A micro servo drives two links through upright M2 crank screws, 8 mm either side of its axis, and this part keeps the screws square. It sits on the servo's own moulded double arm, which carries the torque of up to 245 N mm. From the arm's underside as datum, the arm is 1.4 mm thick, with a hub 7.2 mm across, and narrows from 6 mm wide at the axis to 4.8 mm at a radius of 10.5 mm. A screw with a 3.6 mm head clamps the arm to the servo from above. Each crank screw comes up from below and carries a thin nut, 4 mm across flats, with a link's ball centred 4 mm above the nut's seat. A link pulls or pushes with 6 N in work and up to 34 N in a stall, and its 3.5 mm shank slopes down 27° as it leaves over the rim. Ten a year, for indoor use.

Since the moulded arm takes the torque, the disc only has to steady two screws, and printed PLA is enough. It is 21 mm across and 2.6 mm thick, printed solid on its underside.

A pocket in that underside fits the arm with 0.1 mm of play on each side and leaves a roof of 1.2 mm, or 0.8 mm under the nuts; beyond them the bevel thins it to 0.4 mm at the rim. The roof needs supports, which are scraped out through the pocket's open ends. The crank holes are drilled to 2.2 mm, and the screws clamp arm and disc together.

The links slope down across the rim, so the top edge has a wide, low bevel, 2.5 by 0.8 mm. Under each nut a round boss keeps a full seat in that bevel. Slots 4.2 mm wide and 0.4 mm deep hold the nuts by their flats, where a spanner would not fit. A hub 8 mm across has a 4.2 mm bore, which lets the servo screw's head through to bear on the arm and not on the print.

The part in OpenSCAD (millimetres):

```openscad
/*
Horn. A crank disc, keyed on the servo arm and bolted to it by the crank screws. The arm takes their torque, and the disc keeps them upright.
Origin: the middle of its underside.
*/

$fn = 96;

CLEARANCE_HOLE = 2.2;  // ISO 273 fine
LEAD_IN = 0.3;  // chamfer at the pocket's mouth and the disc's lower rim; also the room at each nut's inner corner
NUT_AF = 4;
NUT_CORNERS = 4.7;
ARM_HUB_D = 7.2;
ARM_THICK = 1.4;
ARM_ROOT = 6;  // wide, at the axis
ARM_TIP = 4.8;  // wide; each arm runs on past its crank screw and ends in the horn's rim
HORN_D = 21;
HORN_THICK = 2.6;
HORN_BEVEL = [2.5, 0.8];  // wide, high; the links' shanks slope down across this edge
HUB_D = 8;
HUB_H = 3.2;
HUB_BORE = 4.2;  // the horn screw's head passes through it, and clamps the servo arm on the end of the spline
ARM_PLAY = 0.1;  // round the servo arm in its pocket
NUT_SEAT = [4.2, 0.4];  // a slot that holds each crank nut by its flats: wide, deep
CRANK_R = 8;
eps = 0.01;

// The servo arm's two arms, which run along y; their taper runs on past the horn's rim.
module arms(play = 0) {
    root = ARM_ROOT / 2 + play;
    reach = HORN_D / 2 + 1;
    tip = root - (ARM_ROOT - ARM_TIP) / 2 * reach / (HORN_D / 2);
    polygon([[root, 0], [tip, reach], [-tip, reach], [-root, 0], [-tip, -reach], [tip, -reach]]);
}

// A pocket in the underside for a convex outline, with a chamfered mouth.
module pocket() {
    translate([0, 0, -eps])
        linear_extrude(ARM_THICK + eps)
            children();
    hull() {
        translate([0, 0, -eps])
            linear_extrude(eps)
                offset(delta = LEAD_IN)
                    children();
        linear_extrude(LEAD_IN)
            children();
    }
}

// The disc and its hub.
module disc() {
    r = HORN_D / 2;
    rotate_extrude()
        polygon([
            [0, 0],
            [r - LEAD_IN, 0],
            [r, LEAD_IN],
            [r, HORN_THICK - HORN_BEVEL[1]],
            [r - HORN_BEVEL[0], HORN_THICK],
            [HUB_D / 2, HORN_THICK],
            [HUB_D / 2, HUB_H],
            [0, HUB_H]
        ]);
}

difference() {
    union() {
        disc();
        for (y = [CRANK_R, -CRANK_R])  // each crank nut keeps a full seat in the bevel
            translate([0, y, 0])
                cylinder(d = NUT_AF, h = HORN_THICK - NUT_SEAT[1]);
    }

    pocket() arms(ARM_PLAY);
    pocket() circle(ARM_HUB_D / 2 + ARM_PLAY);

    for (a = [90, 270])  // seats of the crank nuts, open to the rim
        rotate([0, 0, a])
            translate([CRANK_R - NUT_CORNERS / 2 - LEAD_IN, -NUT_SEAT[0] / 2, HORN_THICK - NUT_SEAT[1]])
                cube([CRANK_R, NUT_SEAT[0], NUT_SEAT[1] + eps]);

    translate([0, 0, -eps])
        cylinder(d = HUB_BORE, h = HUB_H + 2 * eps);

    for (y = [CRANK_R, -CRANK_R])
        translate([0, y, -eps])
            cylinder(d = CLEARANCE_HOLE, h = HUB_H + 2 * eps);
}
```
